A box stands across the front of a tracked demolition machine, ahead of its front outrigger beam. It is a channel of 4 mm sheet, 220 mm high and 157 mm deep, open towards the beam. This part closes one end of the channel and carries the box on the beam. Measured from the box's front face and its mid-height, the beam's front edge is 157 mm back, its top 7 mm up and its underside 99 mm down. Water and grit collect inside and must be let out at the side, through an opening shut by a round cover 100 mm across. The cover's single M12 bolt sits 80 mm back and 48 mm down, in a DIN 929 weld nut on the inside, 19 mm across flats and with a centring collar of 14.8 mm. Expect knocks from rubble; 24 are needed a year.

Closing a channel and gripping a beam can both be done by one flat plate, so this is 6 mm S355, laser-cut and welded. It is thicker than the channel's sheet because it also carries the box.

The plate runs 60 mm past the beam's front edge, with a notch 109 mm high that takes the beam's full depth. That gives a 60 mm weld along both the top and the underside of the beam, where a plate ending at the edge would hang on two upright seams of 12 mm, at the edges of the beam's top and bottom plates. The lip above the beam slopes from full height down to 10.5 mm; the one below is 9.5 mm deep. A welded beam can come out a millimetre or two over its 106 mm, and a notch of just that height then wouldn't go on. So the notch has 1.5 mm of play above and below; the welds bridge the gap.

The drain is a 30 mm hole centred 29 mm below the bolt. There it clears the nut's corners by at least 3 mm, and the cover still laps it by 6 mm. Its lower edge is 14 mm above the channel's floor, so a little grit stays in. On level ground water doesn't, for it runs off the floor's open back edge, through the 7 mm left under the beam.

The bolt's hole is 15 mm, to take the weld nut's collar. The usual 13.5 mm clears the bolt but is 1.3 mm too small for the collar, and the nut couldn't sit flat.

The model, in CadQuery:

```python
"""Front box end. Straddles the beam."""

import cadquery as cq

NUT_HOLE = 15  # takes the 14.8 collar of a weld nut DIN 929 M12

SWING_X = 950
FRAME_TOP = 727
BEAM_BOTTOM = 621
BEAM_FRONT = (200, 375)
FRONT_FACE = 1307
FRONT_SIZE = (750, 220)
FRONT_Z = 720
FRONT_DEPTH, FRONT_END_T = FRONT_FACE - SWING_X - BEAM_FRONT[0], 6
BOX_COVER_AT = (-80, -48)
BEAM_PLAY = 1.5  # above and below the beam, which can come out 2 over its size

half, back = FRONT_SIZE[1] / 2, -FRONT_DEPTH - 60
low, high = BEAM_BOTTOM - FRONT_Z - BEAM_PLAY, FRAME_TOP - FRONT_Z + BEAM_PLAY

result = (
    cq.Workplane("XY")
    .polyline(
        [
            (0, -half),
            (0, half),
            (-FRONT_DEPTH, half),
            (back, FRAME_TOP - FRONT_Z + 12),
            (back, high),
            (-FRONT_DEPTH, high),
            (-FRONT_DEPTH, low),
            (back, low),
            (back, -half),
        ]
    )
    .close()
    .extrude(FRONT_END_T / 2, both=True)
    .edges("|Z and >X")
    .fillet(8)
    .faces(">Z")
    .workplane(origin=(0, 0, 0))
    .pushPoints([BOX_COVER_AT])
    .hole(NUT_HOLE)
    .faces(">Z")
    .workplane(origin=(0, 0, 0))
    .pushPoints([(BOX_COVER_AT[0], BOX_COVER_AT[1] - 29)])
    .hole(30)
)
```
